- Holds a pump motor in a sealed housing, carries its shaft seal and passes 9 W of heat to the pumped water, at 35 °C or less. The can should stay within 30 K of the water.
- Datum: motor's front face and axis; depths toward the water.
- Motor: can 35.8 mm; pilot 13 x 4.5 mm; two M3 threads 25 mm apart on y; 4 mm shaft.
- Seal: 4 x 12 x 6 mm, wet face 11.3 deep.
- Housing socket: 19.1 mm bore, from 5.5 to 12.5 deep, where the water begins.
- Four bosses, tops 2.8 deep, at radius 25.5 and ±55 and ±140 degrees, for 2.9 mm screws.
- Thermal cut-out to carry: 7.6 x 20 x 3.7 mm.
- Room: x from -34 to 26, y ±30, but only ±24 from 0.5 mm behind the front face.
- Stall torque 0.15 N m; 30 kPa of chlorinated pool water.
- 30,000 a year.

Heat decides the material: plastic would insulate the motor. Aluminium A380 conducts well and can be die-cast at 30,000 a year, where milling a cup from bar would waste most of the metal.

The cup surrounds the can for 23.5 mm and takes its heat through paste. An 18.9 mm stem passes through the housing and ends in the water. Its narrowest ring, at the O-ring groove, has 86 mm² of metal, beside it about 166 mm². At 9 W the stem drops about 7 K. With the step into the water I expect some 20 K, and 24 K with the coat described below, to be tested.

The stem is turned after casting, with a groove 16 mm across its bottom for a 16 x 2 O-ring; the socket squeezes it by 22%. Motor pilot and seal seat are bored in the same chucking, so the seal runs true to the shaft.

Four ears reach the bosses, and a flat shelf at the side carries the cut-out. Paint on the raw casting is not enough: turning bares the stem, its groove and the seal seat, and A380, with 3 to 4% of copper, pits in pool water until the seals leak. So the whole mount is electrocoated after turning, 0.02 mm thick. The stem's side, its groove, the pilot bore and the seal seat are cut 0.02 mm deeper to make room; otherwise the coat would use up the pilot's 0.04 mm of play and leave the seal seat 0.04 mm too narrow. The diameters above hold over the coat; the model below is the metal without it. On the stem's end, 208 mm², the coat adds about 3.5 K, so I expect some 24 K in all, still within 30 K.

CAD program (OpenSCAD, mm):

```openscad
// Motor mount. The motor's axis is x = y = 0 and its front face is at z = 169.5 (MOTOR_Z); z counts upward, and the water lies below.
// Its cup takes the can's heat through thermal paste, which is not drawn; the motor's pilot and the shaft seal sit in one bore

$fn = 96;
eps = 0.01;

CLEAR_D = 3.3;
DECK_Z = 160;
DECK_T = 3;
MOTOR_D = 35.8;
MOTOR_BOSS = 13;
MOTOR_BOSS_H = 4.5;
MOTOR_PITCH = 25;
MOTOR_Z = 169.5;
LIP_SEAL_D = 12;
LIP_SEAL_Z = 158.2;
SEAL_LIP_D = 9.6;
MOUNT_T = 2.8;
MOUNT_TOP = 193;
MOUNT_R = 21.2;
MOUNT_EAR_R = 25.5;
MOUNT_EAR_ANGLES = [55, 140, -140, -55];
// the stem ends in the pump's water: 9 W of loss should leave the can some 24 K above it, with the stem coated
STEM_D = 18.9;
STEM_RING = [16, 2];
STEM_GROOVE_Z = 160.2;
CUT_OUT = [7.6, 20, 3.7];
CUT_OUT_X = -26.5;
COAT = 0.02;  // electrocoat, put on after turning and not drawn; stem, groove, pilot bore and seal seat are cut deeper by it

MOUNT_UNDER = MOTOR_Z - MOUNT_T;
STEM_END = DECK_Z - DECK_T;
STEM_GROOVE_W = 1.35 * STEM_RING[1];
PILOT_R = MOTOR_BOSS / 2 + 0.02 + COAT;
PILOT_END = MOTOR_Z - MOTOR_BOSS_H - 0.5;
STEM_R = STEM_D / 2 - COAT;
SEAT_R = LIP_SEAL_D / 2 + COAT;
SEAT_Z = LIP_SEAL_Z - COAT;
STEM_LINE = [[STEM_R - 0.5, STEM_END], [STEM_R, STEM_END + 0.9], [STEM_R, MOUNT_UNDER]];
BORE_LINE = [
    [PILOT_R + 0.4, MOTOR_Z], [PILOT_R, MOTOR_Z - 0.4], [PILOT_R, PILOT_END],
    [SEAT_R, PILOT_END - 0.9], [SEAT_R, SEAT_Z]
];
bore = MOTOR_D / 2 + 0.15;

// The arc, as points, that rounds the corner at spot.
function rounded(before, spot, after, r, steps = 16) =
    let (
        a = (before - spot) / norm(before - spot),
        b = (after - spot) / norm(after - spot),
        half = acos(a * b) / 2,
        centre = spot + (a + b) / norm(a + b) * r / sin(half),
        start = spot + a * r / tan(half) - centre,
        from = atan2(start[1], start[0]),
        sweep = sign(cross(b, a)) * (180 - 2 * half)
    )
    [for (i = [0 : steps]) centre + r * [cos(from + sweep * i / steps), sin(from + sweep * i / steps)]];

// A flat tab along +x, from inside the cup's wall to x1, with rounded outer corners; it narrows upward by the draft.
module tab(x1, half_width, radius, draft = 3) {
    x0 = bore + 1;
    inset = MOUNT_T * tan(draft);
    translate([0, 0, MOUNT_UNDER])
        hull()
            for (way = [-1, 1]) {
                translate([x0 + 1, way * (half_width - 1), 0])
                    rotate(45)
                        cylinder(h = MOUNT_T, r1 = sqrt(2), r2 = sqrt(2) * (1 - inset), $fn = 4);
                translate([x1 - radius, way * (half_width - radius), 0])
                    cylinder(h = MOUNT_T, r1 = radius, r2 = radius - inset);
            }
}

// A screw hole through the flange, CLEAR_D across at its underside and widening upward.
module screw_hole(draft = 3) {
    translate([0, 0, MOUNT_UNDER - eps])
        cylinder(
            h = MOUNT_T + 2 * eps,
            r1 = CLEAR_D / 2 - eps * tan(draft),
            r2 = CLEAR_D / 2 + (MOUNT_T + eps) * tan(draft)
        );
}

// Stem, cup and bores, turned in one.
module turned_body() {
    foot = [MOUNT_R, MOUNT_UNDER];
    rim_out = [MOUNT_R - 0.5, MOUNT_TOP];
    rim_in = [bore + (MOUNT_TOP - MOTOR_Z) * tan(2), MOUNT_TOP];
    seat = [bore, MOTOR_Z];
    rotate_extrude()
        polygon(concat(
            STEM_LINE,
            [foot],
            rounded(foot, rim_out, rim_in, 0.5),
            rounded(rim_out, rim_in, seat, 0.8),
            rounded(rim_in, seat, BORE_LINE[0], 0.8),
            BORE_LINE,
            [[SEAL_LIP_D / 2 + 0.1, SEAT_Z], [SEAL_LIP_D / 2, STEM_END]]
        ));
}

module stem_groove() {
    rotate_extrude()
        translate([STEM_RING[0] / 2 - COAT, STEM_GROOVE_Z - COAT])
            square([STEM_D / 2 + 1 - STEM_RING[0] / 2 + COAT, STEM_GROOVE_W + 2 * COAT]);
}

module motor_mount() {
    difference() {
        union() {
            turned_body();
            for (angle = MOUNT_EAR_ANGLES)
                rotate(angle)
                    tab(MOUNT_EAR_R + 3.8, 3.8, 3.7);
            rotate(180)
                tab(-CUT_OUT_X + CUT_OUT[0] / 2 + 0.8, 10.5, 2);
        }
        stem_groove();
        for (angle = MOUNT_EAR_ANGLES)
            rotate(angle)
                translate([MOUNT_EAR_R, 0, 0])
                    screw_hole();
        for (way = [-1, 1])
            translate([0, way * MOTOR_PITCH / 2, 0])
                screw_hole();
    }
}

motor_mount();
```
